A shaker's platform runs on a 1.5 mm eccentric pin at up to 1,500 rpm, and this weight, turning with the pin's hub, has to supply 6,600 g mm of imbalance opposite the pin. It fits on the hub's 15.96 mm diameter, up against a collar 20 mm wide. An M4 set screw must pass through it on the pin's side, 5 mm below the collar, and on through the hub to a flat on the motor shaft. Fixed parts leave a room of 52 mm radius round the axis and 12 mm height below the collar. One goes into each of 1,500 shakers a year.

Density decides the material. Half a disc of aluminium filling the whole room would give only 2/3 × 52³ × 12 × 0.0027 = 3,040 g mm. Steel does it with space left, so I cut the weight from 10 mm S235 plate.

The shape is a half disc of 50.5 mm radius with a round boss of 14 mm radius about the bore. The boss's far half counts against it: 2/3 × (50.5³ − 14³) × 10 × 0.00785 = 6,600 g mm. That leaves 1.5 mm at the rim and 2 mm underneath.

The bore is 16 mm, a close sliding fit on the hub. The set screw's thread runs through the boss at half the plate's height, which puts it 5 mm below the collar, and has 6 mm of steel to hold in.

The laser cuts the outline and a pilot hole. The bore is then reamed and the thread tapped in a jig.

CAD program (FreeCAD, mm):

```python
"""Counterweight."""

import FreeCAD as App
import Part
from FreeCAD import Vector

HUB_D = 16
UPPER_WEIGHT = (50.5, 14, HUB_D)
WEIGHT_T = 10


def cross_hole(d):
    """For the set screw, at half the height of a weight."""
    return Part.makeCylinder(d / 2, HUB_D, Vector(0, 0, WEIGHT_T / 2), Vector(1, 0, 0))


def weight_outline(radius, boss):
    outer = Part.Arc(Vector(0, radius, 0), Vector(-radius, 0, 0), Vector(0, -radius, 0))
    inner = Part.Arc(Vector(0, -boss, 0), Vector(boss, 0, 0), Vector(0, boss, 0))
    return Part.Face(Part.Wire([
        outer.toShape(),
        Part.LineSegment(Vector(0, -radius, 0), Vector(0, -boss, 0)).toShape(),
        inner.toShape(),
        Part.LineSegment(Vector(0, boss, 0), Vector(0, radius, 0)).toShape(),
    ]))


def make_weight(radius, boss, bore):
    weight = weight_outline(radius, boss).extrude(Vector(0, 0, WEIGHT_T))
    corners = [e for e in weight.Edges
               if abs(e.CenterOfMass.x) < 0.1 and e.BoundBox.ZLength > WEIGHT_T / 2]
    weight = weight.makeFillet(3, corners)
    return weight.cut(Part.makeCylinder(bore / 2, WEIGHT_T)).cut(cross_hole(4))


result = make_weight(*UPPER_WEIGHT)
Part.show(result)
```
